A guillotine knife cuts soft PVC tube, 7 mm across, several thousand times a shift, and needs something to land on. That piece stands in an 8 mm hole through an 8 mm steel deck, whose top is the datum, and an M4 set screw in the deck bears on it from the side. The tube's axis passes 8.7 mm from the hole's axis. The knife comes across the tube with up to 314 N. Its straight, upright edge reaches from 4 to 21 mm above the deck and should stop 3.7 mm past the tube's axis. A cover lies 22 mm above the deck. The knife is hardened and costs more time to regrind than this piece takes to replace. Yearly need: 60, and spares.

The knife must outlast what it hits, so the anvil is soft, free-cutting brass C360, turned in one chucking from bar.

A round anvil meets the upright edge along a line. When that line is worn, the fitter slackens the set screw and turns the anvil to a fresh one. A flat block would have one or two faces only.

The diameter follows from the stop: 8.7 − 3.7 = 5 mm of radius, so 10 mm. The tube's wall, 3.5 mm from its axis, then passes 0.2 mm clear. The body is 21 mm high, which backs all but the top 0.5 mm of the edge and stays 1 mm under the cover. At full force the edge presses with 314/16.5 = 19 N/mm.

Below the shoulder a 7.98 mm pin slips into the hole. It is 7.5 mm long, so it ends inside the 8 mm deck.

The model, in build123d:

```python
"""Anvil."""

from functools import cache
from build123d import *

SLIP = 0.02  # comes off a shaft that is pushed in by hand
ANVIL_D = 10
ANVIL_PIN = 8


def outline(points, plane=Plane.XY):
    """A face through corners (x, y) or (x, y, radius)."""
    with BuildSketch(plane, mode=Mode.PRIVATE) as sketch:
        Polygon(*[p[:2] for p in points], align=None)
        for x, y, r in (p for p in points if len(p) == 3):
            fillet(sketch.vertices().sort_by_distance((x, y, 0))[0], r)
    face = sketch.sketch.face()
    return face if face.normal_at().dot(plane.z_dir) > 0 else -face


def half_section(points):
    """The face that is turned about z: corners (diameter, z) or (diameter, z, chamfer)."""
    corners = [Vector(p[0] / 2, p[1]) for p in points]
    broken = []
    for k, (corner, p) in enumerate(zip(corners, points)):
        beside = corners[k - 1], corners[(k + 1) % len(corners)]
        broken += [corner + (other - corner).normalized() * p[2] for other in beside] if len(p) == 3 else [corner]
    return outline([(p.X, p.Y) for p in broken], Plane.XZ)


SHOE_H = 22


@cache
def make_anvil():
    with BuildPart() as anvil:  # brass, to spare the knife; it is turned to a fresh face as it wears
        revolve(half_section([(0, -7.5), (ANVIL_PIN - SLIP, -7.5, 0.5), (ANVIL_PIN - SLIP, 0), (ANVIL_D, 0), (ANVIL_D, SHOE_H - 1, 0.5), (0, SHOE_H - 1)]), Axis.Z)
    return anvil.part


result = make_anvil()
```
